Solder splashes and clippings must be kept off the rail and belt that move a soldering robot's table, by a cover that spans 526 mm between two end supports. With the datum at the middle of the span and on the supports' seats, each seat runs from 263 to 280 mm, ends in a lip 3 mm high, and has M4 threads at 272 mm along and 65 mm to each side. The moving saddle passes 5 mm below the seats and rises past the cover with its inner faces 75 mm to each side, and the table runs 6 mm above the seats. The cover bears its own weight and a wiping cloth; 150 a year.

A flat strip does this without any bend. It is laser-cut from 5052 aluminium, 146 x 559.4 x 3 mm, and powder coated.

- Its width leaves 2 mm to the saddle on each side.
- Its length leaves 0.3 mm to the lip at each end.
- At 3 mm it lies flush with the lips, with 3 mm left under the table.

Resting on its ends, it sags 5 w L⁴ / (384 E I) = 0.5 mm under its own weight, a tenth of the gap to the saddle. Four 4.5 mm holes take M4 button screws into the seats; their heads are 2.2 mm high and pass under the table. The corners have a 1 mm radius.

CAD program (CadQuery, mm):

```python
"""Cover strip."""

import cadquery as cq

CLEARANCE = {2.5: 2.9, 3: 3.4, 4: 4.5, 5: 5.5, 6: 6.6, 8: 9}  # ISO 273 medium
AXIS_HALF = 263  # from the middle to each end wall
STRIP_W, STRIP_T = 146, 3
END_L = 20
END_LIP = 3

half = AXIS_HALF + END_L - END_LIP - 0.3

result = (
    cq.Workplane("XY")
    .box(STRIP_W, 2 * half, STRIP_T, centered=(True, True, False))
    .edges("|Z")
    .fillet(1)
    .faces(">Z")
    .workplane(origin=(0, 0, STRIP_T))
    .rarray(2 * 65, 2 * (AXIS_HALF + 9), 2, 2)
    .hole(CLEARANCE[4])
)
```
